An outer-rotor motor in a robot joint needs a part that joins its steel magnet ring to the rotor shaft. Datum: the front end of the stator stack, forward positive.

- Magnet ring: seat 54.6 H7, from 0 to 2.7; bore 53.2 behind it.
- Twenty-eight magnets, 4.5 wide and 1.2 thick, end at 0 on the ring's bore and need even spacing while they are glued.
- Shaft: external spline of 16 teeth, module 0.5, 20°, shift +0.3, 8.45 across, with a shoulder at 3.3. A 10 mm washer at 0 clamps against it.
- Coil ends reach 1.3 forward between diameters 35 and 48.
- A fixed gear cover starts at 3.1, with an 11.5 hole; grease must be kept from passing it.
- The rotor must be held from turning while its shaft nut is tightened.
- Peak 0.7 N m, 2,664 rpm.
- Quantity: 1,500 a year.

The hub reaches in between the magnets, so it must not short their field. That rules out steel; 7075 is strong enough for a thin web. Rim, comb and bore are turned in one chucking, so the magnet ring runs true to the shaft.

The rim is 54.68 across and 2.7 long, a press of 0.035 to 0.095 in the ring. Behind it stands a comb 1.5 deep with 28 notches of 4.6, which space the magnets without a separate jig.

The coil ends reach 1.3 forward, so the back is hollowed to 1.9 there, leaving 0.6 clear and a web of 0.8. Nearer the shaft the web is 1.8. A 13 mm boss keeps full depth for the clamping washer.

On the front an 11 mm nose rises to 3.3. It meets the shaft's shoulder and enters the gear cover's hole by 0.2, with 0.25 round it, as a labyrinth against grease. Two 3 mm holes on a 22 circle take a pin spanner. The spline is broached.

CAD program (FreeCAD, mm):

```python
"""Rotor hub."""

import math

import FreeCAD as App
import Part
from FreeCAD import Vector

LEAD_IN = 0.3
BREAK = 0.15
SHRINK = 0.08
MODULE = 0.5
PRESSURE_ANGLE = 20
SHIFT = 0.3
THINNER = 0.01
SUN_TEETH = 16
SPLINE_BORE, SPLINE_D = 7.4, 8.4  # the hub's bore, and across the spaces cut in it for the shaft's teeth
STATOR_D = 50
POLES, AIR_GAP, MAGNET_T, MAGNET_W = 28, 0.4, 1.2, 4.5
YOKE_BORE = STATOR_D + 2 * (AIR_GAP + MAGNET_T)
HUB_D, HUB_T, HUB_BOSS_D, HUB_RIM_D, HUB_NOSE_D, HUB_NOSE_H = 54.6, 2.7, 13, 51, 11, 0.6
HUB_WEB_D, HUB_INNER_WEB, HUB_OUTER_WEB, HUB_HOLE_PCD, HUB_HOLE_D = 34, 1.8, 0.8, 22, 3
COMB_D, COMB_H, COMB_NOTCH_W = YOKE_BORE - 0.4, 1.5, MAGNET_W + 0.1  # the hub's teeth that space the magnets
AXIS = Vector(0, 0, 1)


def half_section(*corners):
    """Corners (diameter, z) or (diameter, z, chamfer) of a turned piece, as points on the XZ plane."""
    spots, points = [Vector(c[0] / 2, 0, c[1]) for c in corners], []
    for k, (corner, spot) in enumerate(zip(corners, spots)):
        neighbours = (spots[k - 1], spots[(k + 1) % len(spots)])
        points += [spot + (n - spot).normalize() * corner[2] for n in neighbours] if len(corner) > 2 else [spot]
    return points


def polar(radius, degrees):
    return Vector(radius * math.cos(math.radians(degrees)), radius * math.sin(math.radians(degrees)), 0)


def tooth_points(teeth, tip_d, root_d):
    """For each tooth its rising flank and its falling flank, anticlockwise, the first tooth on +x."""
    alpha = math.radians(PRESSURE_ANGLE)
    pitch_r = MODULE * teeth / 2
    base_r, root_r, tip_r = pitch_r * math.cos(alpha), root_d / 2, tip_d / 2
    thickness = MODULE * (math.pi / 2 + 2 * SHIFT * math.tan(alpha)) - THINNER
    flank = []
    for k in range(6):
        r = root_r + (tip_r - root_r) * k / 5
        roll = math.acos(min(base_r / r, 1))
        flank.append((r, math.degrees(thickness / (2 * pitch_r) + math.tan(alpha) - alpha - math.tan(roll) + roll)))
    middles = [360 * k / teeth for k in range(teeth)]
    return [([polar(r, m - a) for r, a in flank], [polar(r, m + a) for r, a in flank[::-1]]) for m in middles]


def gear_face(teeth, tip_d, root_d):
    flanks, edges = tooth_points(teeth, tip_d, root_d), []
    for k, (rising, falling) in enumerate(flanks):
        following = flanks[(k + 1) % teeth][0]
        tip_middle = polar(tip_d / 2, 360 * k / teeth)
        root_middle = polar(root_d / 2, 360 * (k + 0.5) / teeth)
        rise, fall = Part.BSplineCurve(), Part.BSplineCurve()
        rise.interpolate(rising)
        fall.interpolate(falling)
        edges += [
            rise.toShape(),
            Part.Arc(rising[-1], tip_middle, falling[0]).toShape(),
            fall.toShape(),
            Part.Arc(falling[-1], root_middle, following[0]).toShape(),
        ]
    return Part.Face(Part.Wire(edges))


def turned(section):
    """A half section, revolved about z."""
    face = Part.Face(Part.makePolygon(section + section[:1]))
    return face.revolve(Vector(0, 0, 0), AXIS, 360)


def sleeve(d, bore, length):
    return half_section((bore, 0), (d, 0), (d, length), (bore, length))


HUB_L = HUB_T + HUB_NOSE_H
HUB_BLANK = half_section(
    (SPLINE_BORE, 0), (HUB_RIM_D, 0), (HUB_RIM_D, -COMB_H), (COMB_D, -COMB_H), (COMB_D, 0), (HUB_D + SHRINK, 0, LEAD_IN), (HUB_D + SHRINK, HUB_T, BREAK),
    (HUB_NOSE_D, HUB_T), (HUB_NOSE_D, HUB_L, BREAK), (SPLINE_BORE, HUB_L, BREAK))
HUB_BACK_H, HUB_COIL_H = HUB_T - HUB_INNER_WEB, HUB_T - HUB_OUTER_WEB

hub = turned(HUB_BLANK)
hub = hub.cut(turned(sleeve(HUB_RIM_D, HUB_BOSS_D, HUB_BACK_H)))
hub = hub.cut(turned(sleeve(HUB_RIM_D, HUB_WEB_D, HUB_COIL_H)))

# a notch for each magnet
notch = Part.makeBox(COMB_NOTCH_W, COMB_NOTCH_W, COMB_H, Vector((COMB_D - COMB_NOTCH_W) / 2, -COMB_NOTCH_W / 2, -COMB_H))
hub = hub.cut([notch.rotated(Vector(0, 0, 0), AXIS, 360 * k / POLES) for k in range(POLES)])

# a pin spanner holds the rotor here while its nut is tightened
hub = hub.cut([Part.makeCylinder(HUB_HOLE_D / 2, HUB_L, Vector(x, 0, 0)) for x in (HUB_HOLE_PCD / 2, -HUB_HOLE_PCD / 2)])

hub = hub.cut(gear_face(SUN_TEETH, SPLINE_D, SPLINE_BORE - 0.2).extrude(Vector(0, 0, HUB_L)))

result = hub
Part.show(result)
```
